A powered leg brace ends in a cloth cuff above the ankle. Its arm is screwed to the cuff through a curved plate, and a stiffener inside the cloth has to spread the screws' load. The datum is the plate's axis of curvature, at the middle of its length.
- Arm plate: inner face at 50 mm radius, ±48° round the leg, 52 mm long.
- Cloth between plate and stiffener: 1.5 mm thick; the cuff is 50 mm wide.
- Four barrel nuts of 4 mm, at ±37° and 12 mm each side of the middle. Screw heads of 9 mm bear on the stiffener's hollow side.
- A soft pad covers it toward the leg.
- Force at the cuff: 17 N m over 214 mm, or 79 N fore and aft.
- 100 a year, no mould.

The load is small: even if two of the four screws take all 79 N, that is 40 N each, or 40 / (4 x 1) = 10 MPa on the edge of a hole in 1 mm sheet. ABS carries that. It cuts on a laser and takes its curve when warm, so no mould is needed.

The sheet is 84 x 40 mm, bent to a middle radius of 48 mm, which puts its outer face on the cloth. The last 3 mm at each end stay straight. The ends reach about 2° past the arm's plate, so over the stiffener's width the ends of the plate's wings press on backed cloth and not straight on the leg.

The 40 mm width stays inside the cuff and leaves 6 mm outside each 4.2 mm hole. The corners have a 2.5 mm radius so that they do not wear through the fabric.

The model, in CadQuery:

```python
"""Ankle stiffener."""

import math
import cadquery as cq

ANKLE_CUFF_AT = -214
ANKLE_R = 50
ANKLE_PLATE = (ANKLE_CUFF_AT, -8, ANKLE_R, 52, 48, 37)
BARREL_HOLE = 4.2
BARREL_PITCH = 24
CLOTH_T = 1.5
STIFFENER_W, STIFFENER_T = 40, 1


def polar(r, angle):
    return (r * math.cos(math.radians(angle)), r * math.sin(math.radians(angle)))


def bowed(radius, width, thick, wide):
    """A strip bent round the thigh or ankle, with 3 mm at each end left straight."""
    angle = math.degrees((width / 2 - 3) / radius)
    inner, outer = radius - thick / 2, radius + thick / 2
    dx, dy = polar(3, angle + 90)
    (xi, yi), (xo, yo) = polar(inner, angle), polar(outer, angle)
    return (
        cq.Workplane("XY", origin=(0, 0, -wide / 2))
        .moveTo(xo + dx, -yo - dy)
        .lineTo(xo, -yo)
        .threePointArc((outer, 0), (xo, yo))
        .lineTo(xo + dx, yo + dy)
        .lineTo(xi + dx, yi + dy)
        .lineTo(xi, yi)
        .threePointArc((inner, 0), (xi, -yi))
        .lineTo(xi + dx, -yi - dy)
        .close()
        .extrude(wide)
    )


STIFFENER_LIFT = -CLOTH_T - STIFFENER_T / 2

result = (
    bowed(ANKLE_R + STIFFENER_LIFT, 84, STIFFENER_T, STIFFENER_W)
    .edges()
    .filter(lambda e: abs(e.Length() - STIFFENER_T) < 0.01)
    .fillet(2.5)
)

for side in (-1, 1):
    facing = cq.Plane(origin=(0, 0, 0), xDir=(0, 0, 1), normal=(*polar(1, side * ANKLE_PLATE[5]), 0))
    holes = (
        cq.Workplane(facing)
        .rarray(BARREL_PITCH, 1, 2, 1)
        .circle(BARREL_HOLE / 2)
        .extrude(ANKLE_R + 2)
    )
    result = result.cut(holes)
```
